All the switchgear of a 1.5 kW machine is to be wired on the bench and then go into its cabinet as one unit. Design its panel.

The cabinet is 338 mm high inside and 499 mm wide between the lugs at its rear. Its back has four fixing points at 470 x 290 mm centres, for M5 spacers.

To be carried, about 7 kg in all:
- two stepper drives, 57 mm wide, two servo drives, 55 mm, a controller, 110 mm, and a supply, 56 mm. Each has a flange 176 mm high, with M4 screws 164 mm apart, and the drives need air between them;
- a 260 mm top-hat rail with M4 screws 244 mm apart, for devices 84 mm high;
- a circuit board, 160 x 80 mm, with M3 holes at 150 x 70 mm;
- a common M5 earth point.

Screws must go in from the front only. 200 a year.

Front-only fixing means threads in the panel. I take S235 plate, 4.8 mm thick: that is nearly seven threads for M4, and no loose nuts behind. It is laser-cut, tapped and zinc plated. Bare zinc also helps to earth the metal cases, which paint would hinder.

The panel is 490 x 314 mm, so it passes between the cabinet's lugs with about 4 mm to spare on each side, and has 11 mm or more above and below. Four 5.5 mm holes match the back's spacers.

The six tall units stand in one row along the top. They are 390 mm wide together and are spread over about 450 mm, which leaves 10 mm or more of air between neighbours. Below them, the top-hat rail lies on the left and the circuit board on the right, with some 27 mm between the rows for wires. The M5 earth thread is at the left edge, near the rail.

CAD program (OpenSCAD, mm):

```openscad
// Mounting panel.

$fn = 96;

SIDES = [-1, 1];
T5 = 4.76;
CLEAR_5 = 5.5;
PANEL_SIZE = [490, 314];
PANEL_RADIUS = 4;
PANEL_POSTS = [470, 290];
STEP_DRIVES = [[-195, 62], [-128, 62]];
SERVO_DRIVES = [[-60, 62], [8, 62]];
CONTROLLER_AT = [105, 62];
SUPPLY_AT = [200, 62];
DRIVE_SCREWS = 164;
DIN_AT = [-85, -95];
DIN_SCREWS = 244;
BOARD_AT = [140, -98];
BOARD_HOLES = [150, 70];

function corners(size, centre = [0, 0]) =
    [for (i = SIDES, j = SIDES) centre + [i * size.x / 2, j * size.y / 2]];

function pair(dx, dy = 0, centre = [0, 0]) =
    [for (s = SIDES) centre + s * [dx, dy] / 2];

module pierce(points, d) {
    for (point = points)
        translate(point) circle(d = d);
}

module rounded_rectangle(size, r) {
    offset(r = r)
        square(size - 2 * [r, r], center = true);
}

PANEL_UNITS = concat(STEP_DRIVES, SERVO_DRIVES, [CONTROLLER_AT, SUPPLY_AT]);
EARTH_AT = [-232, -60];

linear_extrude(height = T5)
    difference() {
        rounded_rectangle(PANEL_SIZE, PANEL_RADIUS);
        pierce(corners(PANEL_POSTS), CLEAR_5);
        for (centre = PANEL_UNITS)
            pierce(pair(0, DRIVE_SCREWS, centre), 4);
        pierce(pair(DIN_SCREWS, 0, DIN_AT), 4);
        pierce(corners(BOARD_HOLES, BOARD_AT), 3);
        pierce([EARTH_AT], 5);
    }
```
